This part carries the eye of an electric actuator on a flat outdoor frame; 3,000 are needed a year, each under 350 g. Measure from the middle of its front lower edge, x along the pivot, y rearwards, z up. The pivot lies at y 52, z 52, at most 15 mm from the rear edge. The eye, 28.6 mm wide about x 0, swings from flat to flat and needs 18 mm around the axis.

The pivot screw runs from +x: 18 × 8 mm head, 12 f9 shoulder from x 23.7 to −21.3, relieved to 11.3 mm for the first 2 mm under the head, its end chamfered 0.3 mm, 3 mm neck, 13 mm of M10 thread. The shoulder must seat before the head, which may not stand proud. Two M12 cap screws, heads 18 × 12 mm, fix it at y 12 and 52 on x 0. Loads are 35.6 kN along ±z and 8.9 kN along ±y.

The pull bends the floor between the eye's two supports and the rear screw, while the mass limit rules out steel of the same form: 111 cm³ would weigh 870 g. In 6061-T6 it is 300 g.

I use extruded bar with the side outline already formed, a 12 mm round top running into a 40 mm sweep, then saw and mill it. A 29 mm channel leaves two 17.5 mm ears and an 18 mm floor. The screw heads reach z 30, 4 mm below the eye's room.

All pivot features are cut from the head's side, which keeps them in line. The 20 mm counterbore is 8.8 mm deep, so 0.5 mm stays free under the head. The 12 H7 bore continues 6.8 mm into the far ear, where its floor stops the shoulder, and M10 runs on through. The shoulder bears 6.5 mm there: 17,800 / (12 × 6.5) = 228 MPa, under the 240 MPa yield. The base holes are 13 mm.

The model, in FreeCAD:

```python
"""Body."""

import math
import FreeCAD as App
import Part
from FreeCAD import Vector

PIN_D = 12
PIN_L = 45
PIN_HEAD_H = 8
THREAD_D = 10
WIDTH, LENGTH = 64, 64
GAP = 29  # between the ears, for an actuator's eye with a 12 bore
FLOOR = 18
EAR_R = 12
PIVOT_Y, PIVOT_Z = LENGTH - EAR_R, 52
HEIGHT = PIVOT_Z + EAR_R
SWEEP_R = 40
SWEEP_DIP = 0.1  # the sweep ends this far below the channel floor, and leaves a band across the front
SECTION_R = 0.6  # corners of the extruded section
CORNER_R = 5
EDGE_BREAK = 0.5  # on the sides' outlines; the other edges are broken by tumbling and drawn sharp
HOLE_D, HOLE_PITCH, HOLE_CHAMFER = 13, 40, 0.4  # ISO 273 fine for M12; the chamfer clears the head's fillet
HOLES = [(0, (LENGTH + side * HOLE_PITCH) / 2) for side in (-1, 1)]
CBORE_D, CBORE_EDGE = 20, 0.3
HEAD_SUNK = 0.3  # a shoulder at its upper limit still leaves the head flush
HEAD_CLEAR = 0.5  # the shoulder seats before the head, so the ears are not drawn together
CBORE_DEPTH = HEAD_SUNK + PIN_HEAD_H + HEAD_CLEAR
BORE_LEAD = 1  # leads the shoulder into the near ear, and lies over its relief
SEAT_DEPTH = HEAD_SUNK + PIN_HEAD_H + PIN_L  # from the near side to the floor of the far ear's recess
PIVOT = Vector(0, PIVOT_Y, PIVOT_Z)
SWEEP_Z = FLOOR - SWEEP_DIP + SWEEP_R
SWEEP = Vector(0, PIVOT_Y - math.sqrt((SWEEP_R + EAR_R) ** 2 - (SWEEP_Z - PIVOT_Z) ** 2), SWEEP_Z)
BLEND = PIVOT + (SWEEP - PIVOT).normalize() * EAR_R
FRONT_H = SWEEP_Z - math.sqrt(SWEEP_R**2 - SWEEP.y**2)


def body_section():
    """The extruded section, drawn as (y, z)."""
    front = Vector(0, 0, FRONT_H)
    back = Vector(0, LENGTH, PIVOT_Z)
    lines = Part.makePolygon([front, Vector(0, 0, 0), Vector(0, LENGTH, 0), back])
    ear = Part.Arc(back, PIVOT + Vector(0, 0, EAR_R), BLEND)
    sweep = Part.Arc(BLEND, SWEEP + Vector(0, 1, -1).normalize() * SWEEP_R, front)
    return Part.Face(Part.Wire(lines.Edges + [ear.toShape(), sweep.toShape()]))


def countersunk_hole(radius, sink_radius, depth, top, direction):
    """A hole's tool, with a 90 degree countersink at its top."""
    hole = Part.makeCylinder(radius, depth, top, direction)
    sink = Part.makeCone(sink_radius, radius, sink_radius - radius, top, direction)
    return hole.fuse(sink)


section = body_section()
section.translate(Vector(-WIDTH / 2, 0, 0))
body = section.extrude(Vector(WIDTH, 0, 0))
corners = [e for e in body.Edges if abs(e.CenterOfMass.x) < 0.01 and e.CenterOfMass.z < FLOOR]
body = body.makeFillet(SECTION_R, corners)
sides = [e for e in body.Edges if abs(e.CenterOfMass.x) > WIDTH / 2 - 0.01]
body = body.makeChamfer(EDGE_BREAK, sides)

# Rounded front corners
plan = Part.makeBox(WIDTH, LENGTH, HEIGHT, Vector(-WIDTH / 2, 0, 0))
corners = [e for e in plan.Edges if e.CenterOfMass.y < 0.01 and abs(e.CenterOfMass.z - HEIGHT / 2) < 0.01]
body = body.common(plan.makeFillet(CORNER_R, corners)).removeSplitter()

# Channel and base holes
body = body.cut(Part.makeBox(GAP, LENGTH, HEIGHT, Vector(-GAP / 2, 0, FLOOR)))
for x, y in HOLES:
    body = body.cut(
        countersunk_hole(HOLE_D / 2, HOLE_D / 2 + HOLE_CHAMFER, FLOOR, Vector(x, y, FLOOR), Vector(0, 0, -1))
    )

# Pivot: counterbore, 12 H7 in line through the near ear and into the far one, then M10 through
near = PIVOT + Vector(WIDTH / 2, 0, 0)
shoulder = near - Vector(CBORE_DEPTH, 0, 0)
inward = Vector(-1, 0, 0)
body = body.cut(countersunk_hole(CBORE_D / 2, CBORE_D / 2 + CBORE_EDGE, CBORE_DEPTH, near, inward))
body = body.cut(countersunk_hole(PIN_D / 2, PIN_D / 2 + BORE_LEAD, SEAT_DEPTH - CBORE_DEPTH, shoulder, inward))
body = body.cut(Part.makeCylinder(THREAD_D / 2, WIDTH, near, inward))

result = body.removeSplitter()
Part.show(result)
```
